Needed: 200,000 a year of the lower half of a drone's folding arm, which also forms the leg it lands on. Heights are from the ground and s runs outward from the hinge axis. The upper half ends at 32.0, 13.5 mm wide at the hinge, 14.5 mm at s = 10 and 13.4 mm at the motor, where it has a 21.2 mm round pod at s = 53.5; its 3.2 mm bosses, with 1.05 mm bores, end at 31.9 (s = 13) and at 29.7 (s = 53.5, 6.7 mm to each side). Below the hinge lies a fixed rim at 29.5, with a 5.7 mm boss on the axis up to 30.6; five wires leave beside it and twist as the arm folds. A 2.7 mm spring stands at s = 6.5 on a floor at 30.7 and presses with up to 15 N. An 8 x 3.6 mm lamp window sits at s = 25. A soft foot, 1.6 mm high on a 2.6 mm stem, takes 7.5 N in a landing.

Leg and cover are one injection moulding in ABS, so the landing load crosses no extra joint on its way to the pod. The leg is hollow with 1.1 mm walls, 1.3 mm on the side away from the hinge, and tapers from 11.8 x 8.6 mm under the pod to 6.2 x 6.4 mm at its end, where a 2.6 mm hole takes the foot.

Two of the three screws stand beside the leg, where the 7.5 N arrives. Their wells begin 5.15 mm from the centre line and the leg is 4.3 mm to each side, so a driver passes it. Sockets of 3.32 mm fit over the upper half's bosses and line the halves up.

At the hinge the underside lies at 29.6, 0.1 mm above the fixed rim. A 6.3 mm hole clears the boss, and the wires leave by a window next to it whose edges are eased by 0.3 mm on both faces, because the wires bend there at every fold. The floor beyond it is whole and carries the spring.

CAD program (FreeCAD, mm):

```python
"""Arm bottom A."""

import math
import FreeCAD as App
import Part
from FreeCAD import Vector

THIN = 1.1  # wall
RIB = 1.0
DRAFT = math.tan(math.radians(1))
FINE_DRAFT = math.tan(math.radians(0.6))  # bosses, ribs and bores
SMALL, LARGE = 1.4, 1.7  # the two sizes of tapping screw
SCREWS = {SMALL: (1.1, 1.5, 3.1, 3.2), LARGE: (1.35, 1.9, 3.7, 3.7)}  # pilot, clearance, well for the head, boss
LEAD = 0.3  # the least lead-in of a pin or a hole
HEEL = -4
ARM, ARM_HALF, ARM_TIP_HALF, ROOT_R = 53.5, 7.25, 6.7, 6.3
ARM_LOW = 29.6
ARM_SPLIT = 32
BEAM = [(HEEL, -ARM_HALF), (12, -ARM_HALF), (ARM, -ARM_TIP_HALF), (ARM, ARM_TIP_HALF), (10, ARM_HALF), (-0.5, 6), (HEEL, 0)]
BEAM_SCREW = 13
ARM_SCREWS = [((BEAM_SCREW, 0), 30.9), ((ARM, -6.7), 28.7), ((ARM, 6.7), 28.7)]  # place and seat; two hold the leg to the pod
POD_R = 10.6
POD_LOW = 27.4
POD_FOOT_R = 10.1
LEG_TOP, LEG_TIP, LEG_END = (-2.2, 9.6, 4.3), (-1.7, 4.5, 3.2), 1.6  # inner s, outer s, half width, from the motor's axis
FOOT_S = ARM + (LEG_TIP[0] + LEG_TIP[1]) / 2
FOOT_STEM = 2.6
LAMP_S = 25
LENS = (8, 3.6)


def oblong(x0, x1, y0, y1, *radius):
    return [(x0, y0, *radius), (x1, y0, *radius), (x1, y1, *radius), (x0, y1, *radius)]


def mitred(points, z, inset):
    """The corners of an outline, moved inward; each with its radius as start, middle and end of an arc."""
    spots = [Vector(p[0], p[1], z) for p in points]
    steps = list(zip(spots, spots[1:] + spots[:1]))
    ways = [(b - a).normalize() for a, b in steps]
    sense = math.copysign(1, sum(a.cross(b).z for a, b in steps))
    inward = [Vector(-w.y, w.x, 0) * sense for w in ways]
    corners = []
    for k, p in enumerate(points):
        a, b = inward[k - 1], inward[k]
        tip = spots[k] + (a + b) * (inset / (1 + a.dot(b)))
        if len(p) > 2:
            convex = math.copysign(1, ways[k - 1].cross(ways[k]).z * sense)
            r, half = max(p[2] - inset * convex, 0.2), math.acos(a.dot(b)) / 2
            reach = r * math.tan(half)
            middle = tip + (a + b).normalize() * (convex * r * (1 / math.cos(half) - 1))
            corners.append((tip - ways[k - 1] * reach, middle, tip + ways[k] * reach))
        else:
            corners.append((tip,))
    return corners


def outline(points, z=0.0, inset=0.0):
    corners, edges = mitred(points, z, inset), []
    for corner, following in zip(corners, corners[1:] + corners[:1]):
        if len(corner) > 1:
            edges.append(Part.Arc(*corner).toShape())
        edges.append(Part.makeLine(corner[-1], following[0]))
    return Part.Wire(edges)


def prism(points, *levels):
    """An outline raised through levels of (z, inset)."""
    faces = [Part.Face(outline(points, *level)) for level in (levels[0], levels[-1])]
    rings = [mitred(points, *level) for level in levels]
    for low, high in zip(rings, rings[1:]):
        for k in range(len(points)):
            faces.append(Part.Face(Part.makePolygon([low[k - 1][-1], low[k][0], high[k][0], high[k - 1][-1], low[k - 1][-1]])))
            if len(low[k]) > 1:
                arc = Part.Arc(*low[k]).toShape()
                circle = arc.Curve
                faces.append(Part.makeLine(low[k][0], high[k][0]).revolve(circle.Center, circle.Axis, math.degrees(arc.Length / circle.Radius)))
    return Part.Solid(Part.Shell(faces))


def drafted(points, wide, narrow, inset=0.0, draft=DRAFT):
    """An outline that has its size at height wide, and draws in toward height narrow."""
    return prism(points, (wide, inset), (narrow, inset + abs(narrow - wide) * draft))


def peg(at, d, tip, root, draft=FINE_DRAFT):
    """A round boss, or the core pin of a hole: d across at its tip, and growing toward its root."""
    base, way = Vector(at[0], at[1], tip), Vector(0, 0, math.copysign(1, root - tip))
    if not draft:
        return Part.makeCylinder(d / 2, abs(root - tip), base, way)
    return Part.makeCone(d / 2, d / 2 + abs(root - tip) * draft, abs(root - tip), base, way)


def funnel(at, d, mouth, inward, size=LEAD):
    """The lead-in of a hole d across, which goes up (1) or down (-1) from its mouth."""
    return peg(at, d - 0.2, mouth + inward * (size + 0.1), mouth - inward * 0.05, 1)


def tower(at, size, top, floor, wall=RIB):
    return peg(at, SCREWS[size][2] + 2 * wall, top, floor)


def screw_well(at, size, seat, top, outside):
    """The well for a screw's head, and the hole from there up to top."""
    return peg(at, SCREWS[size][2], seat, outside).fuse(peg(at, SCREWS[size][1], top, seat - 0.1, 0))


DETENT_FOOT = ARM_LOW + THIN


def leg_level(size, z, inset):
    inner, outer, half = size
    return outline([(ARM + inner, -half, 1.4), (ARM + outer, -half, 0.7 * half), (ARM + outer, half, 0.7 * half), (ARM + inner, half, 1.4)], z, inset)


def arm_bottom_body(wall):
    """The lower half of an arm with the pod's foot and the leg; with wall, the room inside."""
    top, pod_low = ARM_SPLIT + wall, POD_LOW + wall
    beam = drafted(BEAM, top, ARM_LOW + wall, wall)
    root = peg((0, 0), 2 * (ROOT_R - wall - 0.05), ARM_LOW + wall, top, DRAFT)
    pod = peg((ARM, 0), 2 * (POD_FOOT_R - wall), pod_low, top, (POD_R - POD_FOOT_R) / (ARM_SPLIT - POD_LOW))
    leg = Part.makeLoft([leg_level(LEG_TOP, pod_low + 0.5, wall), leg_level(LEG_TIP, LEG_END + wall, wall)], True, True)
    return beam.fuse(root).fuse(pod).fuse(leg).removeSplitter()


arm = arm_bottom_body(0)
sole = min(arm.Faces, key=lambda f: f.CenterOfMass.z)
arm = arm.makeChamfer(0.5, sole.Edges)
arm = arm.cut(arm_bottom_body(THIN))

for at, seat in ARM_SCREWS:
    arm = arm.fuse(tower(at, SMALL, seat + RIB + 0.7, seat - 0.6))
arm = arm.removeSplitter()
for at, seat in ARM_SCREWS:
    arm = arm.cut(screw_well(at, SMALL, seat, seat + RIB + 0.1, seat - 2.3))
    arm = arm.cut(peg(at, SCREWS[SMALL][3] + 0.12, seat + RIB, seat + 2 * RIB, 0))

side, heel = THIN + LEAD + 0.05 - ARM_HALF, HEEL + THIN + LEAD + 0.05  # the wires leave beside the fixed boss on the hinge axis, by a window with eased edges
arm = arm.cut(prism([(heel, -1), (heel, side, 0.8), (4.2, side, 0.8), (4.2, -3.2, 0.8), (1.5, -1)], (ARM_LOW - 0.01, -LEAD), (ARM_LOW + LEAD, 0), (DETENT_FOOT - LEAD, 0), (DETENT_FOOT + 0.01, -LEAD)))
arm = arm.cut(peg((0, 0), SCREWS[LARGE][2] + 2 * RIB + 0.6, DETENT_FOOT + 0.1, ARM_LOW - 1, 0))
arm = arm.cut(funnel((0, 0), SCREWS[LARGE][2] + 2 * RIB + 0.6, ARM_LOW, 1))
arm = arm.cut(prism(oblong(LAMP_S - LENS[0] / 2, LAMP_S + LENS[0] / 2, -LENS[1] / 2, LENS[1] / 2, 1), (ARM_LOW - 0.1, -0.1), (DETENT_FOOT - LEAD, -0.1), (DETENT_FOOT + 0.01, -0.1 - LEAD)))
arm = arm.cut(peg((FOOT_S, 0), FOOT_STEM, LEG_END + THIN + 0.1, LEG_END - 1, 0))

result = arm.removeSplitter()
Part.show(result)
```
